Wires run through the middle of a robot joint, inside a rotor that spins at up to 3,500 rpm. This tube keeps them apart. It turns with the joint's output, and carries that motion back to an encoder disc behind the motor.

Datum: top of the output flange's hub; plus points to the next link.

- Flange hub: bore Ø35.00 from 0 to −9.5, the only support.
- Rotor: bore Ø37, from −10.5 to −125.7.
- Encoder board, which stands still: bore Ø36.4, from −127.0 to −128.6.
- Encoder disc: bore Ø34.82, from −129.9 to −136.4, held by an M3 set screw.
- Sensing ring round the upper end: bore Ø42. The next link's cable hole, Ø48, starts at +9.

The tube goes in from the plus side. A harness about 12 mm thick lies inside and twists by 180° each way. Loads are slight. Yearly need: 200.

The tube must be light, straight and kind to wires. I turn it from 6061 and hard anodise it, so that the insulation slides on a smooth, hard wall.

The bore is Ø31, ample for the harness. The tail is Ø34.8, a wall of 1.9 mm, and clears the spinning rotor by 1.1 mm all round, and the fixed board by 0.8 mm. The disc slides onto the same diameter with 0.02 mm of play, and the tube ends just past it.

The seat in the flange is larger, Ø35.07. That is 0.07 mm of interference over 9.5 mm, and the long tail passes the bore freely before the press begins. A collar of Ø38, 2 mm thick, stops it at the hub's face and so sets its place along the axis.

Above the collar the tube runs on to +11.5, so that it ends 2.5 mm inside the link's hole and no wire meets the gap. Both mouths have a 0.6 mm chamfer inside. The whole is 148 mm long.

CAD program (FreeCAD, mm):

```python
"""Cable tube 40. z = 0 is the face that the drive stands on, 62 mm below the top of the output flange's hub; z points to the next link."""

import FreeCAD as App
import Part
from FreeCAD import Vector


class Sizes:
    """A named set of sizes. Round things are given by their radius."""


LARGE = Sizes()
LARGE.brake_length = 15
LARGE.tube = (15.5, 17.5)
CAP = 8
SPACER = 4
BOARD = 1.6
HUB_PILOT = 3
HEAD_ROOM = 1.5
ENCODER = Sizes()
ENCODER.tail = 8  # tail is the cable tube's end behind the board
TUBE_SEAT = Sizes()  # the output flange's hub, which holds the cable tube true
TUBE_SEAT.height = 8
TUBE_SEAT.press = 0.035


def drive(motor, length, flange, hat, ring, spline, plate, rim):
    """Heights along a drive's axis, from the face that it stands on toward the link that it turns."""
    j = Sizes()
    j.motor = motor
    j.outer_top = flange + hat + ring
    j.spline_base = j.outer_top + 1
    j.spline_top = j.spline_base + spline
    j.torque_base = j.spline_top + plate
    j.hub_height = rim + HEAD_ROOM + HUB_PILOT
    j.hub_top = j.torque_base + j.hub_height
    j.brake_back = -length - CAP - motor.brake_length
    j.board_top = j.brake_back - SPACER - BOARD
    return j


SIZE40 = drive(motor=LARGE, length=38, flange=8, hat=4, ring=22, spline=15, plate=4, rim=12.5)


def broken(points, edge=0.4):
    """A half section (radius, height) with its square outside corners chamfered; a third number is that corner's own chamfer."""
    area = sum(a[0] * b[1] - b[0] * a[1] for a, b in zip(points, points[1:] + points[:1]))
    out = []
    for before, here, after in zip(points[-1:] + points[:-1], points, points[1:] + points[:1]):
        p = Vector(here[0], here[1], 0)
        u, v = Vector(before[0], before[1], 0) - p, Vector(after[0], after[1], 0) - p
        size = here[2] if len(here) > 2 else min(edge, round(0.35 * min(u.Length, v.Length), 1))
        if size and p.x > 0 and abs(u.dot(v)) < 0.3 * u.Length * v.Length and v.cross(u).z * area > 0:
            for w in (u, v):
                q = p + w * (size / w.Length)
                out.append((q.x, q.y))
        else:
            out.append(here[:2])
    return out


def section(points, edge=0.4):
    """The sketch that a turned piece is revolved from."""
    corners = [Vector(r, 0, z) for r, z in broken(points, edge)]
    return Part.Face(Part.makePolygon(corners + corners[:1]))


def cable_tube_section(j):
    """It shields the wires from the rotor, and brings the gear's output back to the board for the second encoder. It is pressed into the output flange up to its collar."""
    inner, outer = j.motor.tube
    collar, tail, tight = j.torque_base + TUBE_SEAT.height, j.board_top - ENCODER.tail, outer + TUBE_SEAT.press
    return [(inner, tail, 0.6), (outer - 0.1, tail, 0.3), (outer - 0.1, j.spline_top + 1.5), (tight, j.spline_top + 2), (tight, collar),
            (outer + 1.5, collar), (outer + 1.5, collar + 2), (outer, collar + 2), (outer, j.hub_top + 2.5), (inner, j.hub_top + 2.5, 0.6)]


j = SIZE40

result = section(cable_tube_section(j), 0.3).revolve(Vector(0, 0, 0), Vector(0, 0, 1), 360)
Part.show(result)
```
